A motor turns one face of a puzzle cube through this coupler. Distances run from the motor's flange along its shaft.

- Shaft: 5 mm, ending at 24, with a flat over the last 15 mm that leaves 4.5 across. No turning play is allowed here.
- Cube: its face lies at 28. The centre's cap is off; below is a square socket, 15.5 wide with 2 mm corners, from 29.5 to 33.5, its mouth chamfered by 0.5.
- The coupler slides in and out of the socket by hand, along the axis, with at most 2.5 degrees of play each way.
- Outside the face it stays within 9 mm of the axis, where other layers sweep past. Between face and socket there is room for 18.8 mm square.
- Its place on the shaft must come right without measuring.
- Torque 0.27 N m, both ways.
- Parked cars reach 55 °C.
- Sixty a year.

Two fits matter: none to spare on the shaft, and an easy one in the cube.

The bore is D-shaped and 0.03 mm tight a side, so it is pressed on. It is 10 mm deep and bottoms on the shaft's end, which puts the coupler's rear end at 14 and its head at the cube's face without measuring. At 0.27 N m half the flat carries about 18 MPa on average, and twice that at its edge. A 3 mm hole opposite the flat takes a brass insert with a set screw, which keeps the flats together if the plastic creeps.

The plug is 15.1 square, 0.2 smaller a side than the socket, which gives 2 degrees of play each way. It enters by 3.5 mm and stays 0.5 off the bottom. Above it a head 17.3 square fills the place of the missing cap.

The shank is 11 across, well inside 9 mm radius, and leaves 3 mm of wall round the shaft. A 1 mm fillet joins it to the head.

PETG stands the 55 °C. It is printed solid, plug down, in 0.1 mm layers. The cross hole is drilled round afterwards in a jig. A printed bore can stray by 0.1 mm, more than its grip on the shaft, so trial prints set the printer's allowance for holes, and a coupler that slips on without pressing, or splits, is thrown out.

The part in FreeCAD (millimetres):

```python
"""Coupler. z = 0 is the end toward the motor; the flat lies at -y, the set screw opposite."""

import FreeCAD as App
import Part
from FreeCAD import Vector

FLANGE = 56  # motor flanges from the cube's centre
PLAY = 0.2  # a side, between printed faces and what is pushed into them
CHAMFER = 0.5  # lead-ins
SHAFT_D, SHAFT_L = 5, 24
SHAFT_FLAT = 4.5
SHANK_D, SHANK_L, SHANK_BLEND = 11, 14, 1
HEAD_S, HEAD_T = 17.3, 0.6
PLUG_L = 5  # from the cube's face; head and tip stay 0.5 clear of the centre
BORE_GRIP = 0.03  # a side: the D-bore is pressed on, and its flat takes the torque without play
SET_SCREW_AT, SET_SCREW_HOLE = 4, 3
CUBE = 56
COUPLER_Z = FLANGE - CUBE / 2 - SHANK_L  # from the motor's flange
BORE_L = SHAFT_L - COUPLER_Z  # a coupler bottoms on its shaft's end
CUBE_SOCKET = 15.5
SOCKET_R = 2


def rounded_square(side, radius, z):
    c = side / 2 - radius
    centres = ((c, c), (-c, c), (-c, -c), (c, -c))
    arcs = [Part.makeCircle(radius, Vector(x, y, z), Vector(0, 0, 1), 90 * i, 90 * i + 90)
            for i, (x, y) in enumerate(centres)]
    edges = []
    for arc, following in zip(arcs, arcs[1:] + arcs[:1]):
        edges += [arc, Part.makeLine(arc.valueAt(arc.LastParameter), following.valueAt(following.FirstParameter))]
    return Part.Wire(edges)


plug, bore = CUBE_SOCKET - 2 * PLAY, SHAFT_D / 2 - BORE_GRIP
neck = (HEAD_S - plug) / 2

coupler = Part.makeCylinder(SHANK_D / 2, SHANK_L)
coupler = coupler.makeChamfer(CHAMFER, [e for e in coupler.Edges if abs(e.CenterOfMass.z) < 1e-6])

# head in place of the centre cap, and the plug under it
tip = SHANK_L + PLUG_L
sections = []
for z, side in ((SHANK_L, HEAD_S), (SHANK_L + HEAD_T, HEAD_S), (SHANK_L + HEAD_T + neck, plug), (tip - CHAMFER, plug), (tip, plug - 2 * CHAMFER)):
    sections.append(rounded_square(side, SOCKET_R + (side - CUBE_SOCKET) / 2, z))
coupler = coupler.fuse(Part.makeLoft(sections, True, True)).removeSplitter()

# the shank's circle is the longest edge under the head
under_head = [e for e in coupler.Edges if abs(e.CenterOfMass.z - SHANK_L) < 1e-6]
coupler = coupler.makeFillet(SHANK_BLEND, [max(under_head, key=lambda e: e.Length)])

# D-bore for a 5 mm NEMA 17 shaft
flat_y = SHAFT_D / 2 - SHAFT_FLAT + BORE_GRIP
d_bore = Part.makeCylinder(bore, BORE_L).cut(
    Part.makeBox(SHANK_D, SHANK_D, BORE_L, Vector(-SHANK_D / 2, flat_y - SHANK_D, 0)))
coupler = coupler.cut(d_bore)
coupler = coupler.cut(Part.makeCone(bore + CHAMFER, bore - CHAMFER, 2 * CHAMFER))

coupler = coupler.cut(Part.makeCylinder(SET_SCREW_HOLE / 2, SHANK_D, Vector(0, 0, SET_SCREW_AT), Vector(0, 1, 0)))

result = coupler
Part.show(result)
```
